Needed: the soft upper of a powered shoe, 30 a year. It encloses the foot and hides the works, and must bend 30° at the ball with every step. Datum in mm: sole's heel end (x), floor (z), centreline (y).
- The sole is 300 long and about 105 wide.
- Fastening tape, 8 wide, runs on both sides from x 24 to 156 and round the toe from x 244. The cover must peel off the heel and toe lids under it for service.
- At x 209, z 53 a fixed sleeve of 13.85 diameter passes out on each side. The cover lies there between a bracket at y 50 and a moving arm at y 53.2.
- A 6 mm screw in that arm swings from x 223, z 53.7 down to z 50.1.
- Keep clear: pivots of 15 diameter at x 50, z 53; a switch up to z 53.5 at x 80; a jack at x 102.5, z 41.5; the motor mount, which passes out at the heel end (x 0), 25 wide at its top and up to z 76.7.
- The leg enters from above.

The cover has to flex at each step and still keep room for the toes, so it is knitted fabric 1.5 mm thick, steamed to shape over a last. The last gives the shape without seams over the foot, and the edges and holes are cut by dies while the cloth is still on it.

The skirt follows the sole's edge, with its inner face 1.2 mm inside it, so the cloth fits the 3.2 mm gap between bracket and arm. Its lower edge is at z 65.5 over the pivots and falls forward to 29.5, which leaves switch and jack open. At the heel end it rises to 78, 1.3 mm over the motor mount.

The sleeve holes are 14.6 mm, just over the sleeve, so the cloth is located there but not pinched. Peeled from its tape, the cloth folds back from either lid but stays on the sleeves; it comes off whole only once sleeves, screws and arm are out. The swinging screw gets a slot 6.6 mm wide along its path.

A large opening at the back takes the leg. In front of it the cloth rises as a tongue to about z 152. The toe end is low and rounded.

CAD program (CadQuery, mm):

```python
"""Cloth cover."""

import cadquery as cq
from math import atan2, degrees, hypot, radians, sin, tan

SOLE_LENGTH = 300
SOLE_PLAN = [(0, 31, 30), (38, 48, 83), (121, 44, 400), (229, 55.5, 140), (287, 33, 55), (SOLE_LENGTH, 9, 14)]
PIVOT_BORE = 14
STIRRUP_X, STIRRUP_Z, STIRRUP_ANGLE, STIRRUP_DIP = 209, 53, 38, 15
STOP_SCREW = (6, 10)
STOP_RADIUS = 14
STOP_ANGLE = 35
CLOTH, COVER_INSET, COVER_SECTIONS = 1.5, 1.2, 40
COVER_ROWS = [(0, 69, 70, 0.5), (5, 74, 90, 0.5), (12, 76, 107, 0.45), (23, 75, 129, 0.45), (37, 74, 145, 0.4), (52, 72, 142, 0.25), (73, 67, 138, 0.15), (95, 62, 144, 0.2),
              (119, 56, 151, 0.28), (137, 53, 145, 0.3), (156, 52, 127, 0.35), (176, 53, 109, 0.35), (195, 56, 97, 0.33), (210, 58, 91, 0.3), (224, 57, 86.5, 0.3),
              (240, 50, 81.5, 0.35), (256, 43, 74, 0.42), (272, 39, 64.5, 0.48), (286, 37, 53, 0.5), (300, 35, 39, 0.5)]
COVER_EDGE = [(-5, 78), (4, 78, 10), (22, 65.5, 30), (60, 65.5, 60), (160, 29.5, 150), (305, 29.5)]
COVER_OPENING = [(8, 108.5), (38, 139, 6), (54, 106, 14), (80, 106, 22), (118, 166), (8, 166)]
COVER_PLAY = 0.6  # added to the arm's 14 bore for the sleeve holes, and to the 6 screw for the slots
ACROSS = 70


def profile(corners, plane="XY"):
    """The closed outline through a list of corners, each with its own radius."""
    points = [cq.Vector(c[0], c[1]) for c in corners]
    outline = cq.Workplane(plane)
    for i, (corner, point) in enumerate(zip(corners, points)):
        radius = corner[2] if len(corner) > 2 else 0
        start = point
        if radius:
            back = (points[i - 1] - point).normalized()
            ahead = (points[(i + 1) % len(points)] - point).normalized()
            half = back.getAngle(ahead) / 2
            start = point + back * (radius / tan(half))
            middle = point + (back + ahead).normalized() * (radius / sin(half) - radius)
            end = point + ahead * (radius / tan(half))
        outline = outline.lineTo(start.x, start.y) if i else outline.moveTo(start.x, start.y)
        if radius:
            outline = outline.threePointArc((middle.x, middle.y), (end.x, end.y))
    return outline.close()


def above(line):
    """All that lies over a line of the side view."""
    return profile([*line, (line[-1][0], 200), (line[0][0], 200)], "XZ").extrude(ACROSS, both=True)


def plan(inset):
    """The sole's outline, so far inside its edge."""
    return profile([*((x, -y, r) for x, y, r in SOLE_PLAN), *reversed(SOLE_PLAN)]).offset2D(-inset)


def blend(rows, x):
    """The row at x, on a smooth curve through all rows."""
    k = min(max(sum(row[0] <= x for row in rows) - 1, 0), len(rows) - 2)
    before, a, b, after = rows[max(k - 1, 0)], rows[k], rows[k + 1], rows[min(k + 2, len(rows) - 1)]
    step = b[0] - a[0]
    t = (x - a[0]) / step
    return [(1 + 2 * t) * (1 - t) ** 2 * p + t * t * (3 - 2 * t) * q + step * t * (1 - t) * ((1 - t) * (q - o) / (b[0] - before[0]) - t * (r - p) / (after[0] - a[0]))
            for o, p, q, r in zip(before[1:], a[1:], b[1:], after[1:])]


def last(skin=0.0):
    """The form over which the cover is made, with a skin of that thickness. Its skirt follows the sole's edge."""
    side = cq.Wire.assembleEdges(plan(COVER_INSET - skin).edges().filter(lambda e: e.Center().y > 1).vals())
    sections = []
    for point in sorted(side.positions([i / (COVER_SECTIONS - 1) for i in range(COVER_SECTIONS)]), key=lambda p: p.x):
        x, half = point.x, point.y
        skirt, ridge, full = blend(COVER_ROWS, x)
        ridge += skin * hypot(1, blend(COVER_ROWS, x + 0.5)[1] - blend(COVER_ROWS, x - 0.5)[1])
        shoulder = skirt + full * (ridge - skirt)
        section = (
            cq.Workplane("YZ", origin=(x, 0, 0))
            .moveTo(-half, skirt)
            .lineTo(-half, 10)
            .lineTo(half, 10)
            .lineTo(half, skirt)
            .bezier([(half, shoulder), (0.6 * half, ridge), (0, ridge)], includeCurrent=True)
            .bezier([(-0.6 * half, ridge), (-half, shoulder), (-half, skirt)], includeCurrent=True)
            .wire()
        )
        # clean joins the two halves of the arch into one edge
        sections.append(cq.Face.makeFromWires(section.val()).clean().outerWire())
    return cq.Workplane(obj=cq.Solid.makeLoft(sections))


def cover_slot():
    """The way of a stop screw through the cloth, in the side view."""
    stirrup = cq.Location((STIRRUP_X, 0, STIRRUP_Z), (0, 1, 0), -STIRRUP_ANGLE)
    stop = cq.Location((0, 0, 0), (0, 1, 0), STOP_ANGLE) * cq.Location((STOP_RADIUS, 0, 0))
    upper, lower = (
        cq.Vector((stirrup * cq.Location((0, 0, 0), (0, 1, 0), dip) * stop).toTuple()[0])
        for dip in (0, STIRRUP_DIP)
    )
    middle, way = (upper + lower) / 2, upper - lower
    width = STOP_SCREW[0] + COVER_PLAY
    return (
        cq.Workplane("XZ")
        .center(middle.x, middle.z)
        .slot2D(way.Length + width, width, degrees(atan2(way.z, way.x)))
    )


def skirt_line(lift):
    """All that lies so far over the cover's lower edge."""
    return above([(x, z + lift, *r) for x, z, *r in COVER_EDGE])


hollow = last().intersect(skirt_line(-2))
pivot = (
    cq.Workplane("XZ")
    .center(STIRRUP_X, STIRRUP_Z)
    .circle((PIVOT_BORE + COVER_PLAY) / 2)
    .extrude(ACROSS, both=True)
)
cover = (
    last(CLOTH)
    .intersect(skirt_line(0))
    .cut(hollow)
    .cut(profile(COVER_OPENING, "XZ").extrude(ACROSS, both=True))
    .cut(pivot)
    .cut(cover_slot().extrude(ACROSS, both=True))
)

result = cover
```
